- Closes the top of a robot's hull, 731 × 260 mm, over a dry electrics bay and a wet steering bay.
- Datum: front edge, centreline; x runs back.
- Hull lips below have M5 threads at x = 12 to 672 in steps of 110, y = ±115, and at x = 144 and 717, y = ±50. A foam seal on them is squeezed from 3 to 2 mm, down to 10 mm limiter washers at every screw.
- Above, two 20 mm wide rails at y = ±115 stand on 14 mm spacers at the long rows of screws and press straight down.
- M16 cable glands: (175, -60), (420, 0), (420, 35), (420, 70).
- A steering servo, 60 mm square, stands upright at x = 85 and must lift out between the rails. Its cover plate is 92 long and 112 wide, with M4 screws on 60 × 96.
- Rain and disinfectant. 150 a year.

The rails' load goes down through spacer, sheet and limiter washer, so the deck is only clamped there and never bends under it. What it must do is stay flat enough to squeeze the foam between screws 110 mm apart. Flat 2 mm 5052 aluminium does that; it is light, and with powder coat it stands the wet.

Everything is cut in one laser pass, with no folds. The M5 holes are 6 mm, because 18 of them must meet threads in a welded hull. Gland holes are 16.3 mm.

The servo's opening is 76 mm square, 8 mm clear all round the motor. That leaves a rim for the cover plate, whose four screws find M4 clinch nuts, since 2 mm of aluminium is too thin to tap. Corners are rounded to 3 mm outside and 6 mm in the opening.

CAD program (FreeCAD, mm):

```python
"""Deck. Its underside is z = 0, and x = 0 lies 290 mm behind the front edge."""

import FreeCAD as App
import Part
from FreeCAD import Vector

CLEAR = {3: 3.4, 4: 4.5, 5: 5.5, 6: 6.6, 8: 9}  # ISO 273 medium
CLINCH = {3: (4.2, 6.3, 1.5), 4: (5.4, 7.9, 2), 5: (6.4, 8.7, 2), 6: (8.7, 11, 4)}  # self-clinching nuts: hole, body and height
HULL_Y = 130
HULL_FRONT = -290
HULL_REAR = 441
MID_WALL_X = -160
END_SCREW_IN = 14
END_SCREW_Y = 50
DECK_T = 2
HATCH_WAY = 76
HATCH_PITCH = (60, 96)
GLAND_HOLE = 16.3
GLANDS = {"receiver": (-115, -60), "payload": (130, 70), "fan": (130, 35), "stop": (130, 0)}
STEER_X = -205
RAIL_Y = 115
RAIL_SCREW_X = [-278 + 110 * k for k in range(7)]


def corners(length, width, x=0, y=0):
    return [(x + a * length / 2, y + b * width / 2) for a, b in ((-1, -1), (1, -1), (1, 1), (-1, 1))]


def plate(length, width, x, y, r):
    """A plate as thick as the deck, from its low corner at x, y, with its upright edges rounded."""
    box = Part.makeBox(length, width, DECK_T, Vector(x, y, 0))
    return box.makeFillet(r, [e for e in box.Edges if e.BoundBox.ZLength > DECK_T / 2])


def holes(spots, d, depth):
    """Cylinders that cut round holes, upwards from z = 0."""
    return [Part.makeCylinder(d / 2, depth, Vector(x, y, 0)) for x, y in spots]


END_SCREWS = {way: [(x + way * END_SCREW_IN, s * END_SCREW_Y) for s in (-1, 1)] for x, way in ((MID_WALL_X, 1), (HULL_REAR, -1))}
HULL_SCREWS = [(x, s * RAIL_Y) for x in RAIL_SCREW_X for s in (-1, 1)] + END_SCREWS[1] + END_SCREWS[-1]  # 14 under the rails and 4 at the dry bay's ends

deck = plate(HULL_REAR - HULL_FRONT, 2 * HULL_Y, HULL_FRONT, -HULL_Y, 3)
cuts = holes(HULL_SCREWS, CLEAR[5] + 0.5, DECK_T)
cuts += holes(GLANDS.values(), GLAND_HOLE, DECK_T)
cuts.append(plate(HATCH_WAY, HATCH_WAY, STEER_X - HATCH_WAY / 2, -HATCH_WAY / 2, 6))
cuts += holes(corners(*HATCH_PITCH, STEER_X), CLINCH[4][0], DECK_T)

result = deck.cut(cuts)
Part.show(result)
```
